We need a stop on the floor of a competition robot, to keep its battery from sliding inward. We build one robot a year, with one stop.

The battery weighs 6.2 kg and lies on a 3 mm aluminium floor, which can be reached from below. Take the battery's inner end as the datum. Only two blocks touch that plane: each runs from 52 to 88 mm either side of the middle and is 48 mm high. Between them the case is set back at least 6 mm.

In a collision the battery pushes with 5 g, or 304 N. Stay within 100 mm either side of the middle, 15 mm behind the datum and 40 mm above the floor, as cables run beyond. Indoor use.

The stop must meet both blocks and pass 304 N into a thin floor. A sawn length of 12 mm square 6061-T6 bar does that, with nothing to machine but two holes.

It is 120 mm long, so each end overlaps a block by 8 mm. The contact is 2 × 8 × 12 = 192 mm², and the pressure on the plastic case is 304 / 192 = 1.6 MPa.

Two M4 threads run right through, 45 mm either side of the middle, for screws from under the floor. Each stands only 11 mm from the middle of its contact, so the bar hardly bends. Each screw takes 152 N in shear, which is 152 / (4 × 3) = 13 MPa of bearing in the floor sheet. At 12 mm high the bar stays well below the cables.

The model, in OpenSCAD:

```openscad
// Battery stop. The origin is on the floor, under the middle of the bar; the battery's inner end lies at y = -6.

$fn = 96;

stop_bar = [120, 12];
stop_bar_screws = [-45, 45];
screw_diameter = 4;
eps = 0.01;

module holes(diameter, places, depth) {
    for (place = places)
        translate([place[0], place[1], -eps])
            cylinder(d = diameter, h = depth + 2 * eps);
}

difference() {
    translate([-stop_bar[0] / 2, -stop_bar[1] / 2, 0])
        cube([stop_bar[0], stop_bar[1], stop_bar[1]]);
    holes(screw_diameter, [for (x = stop_bar_screws) [x, 0]], stop_bar[1]);
}
```
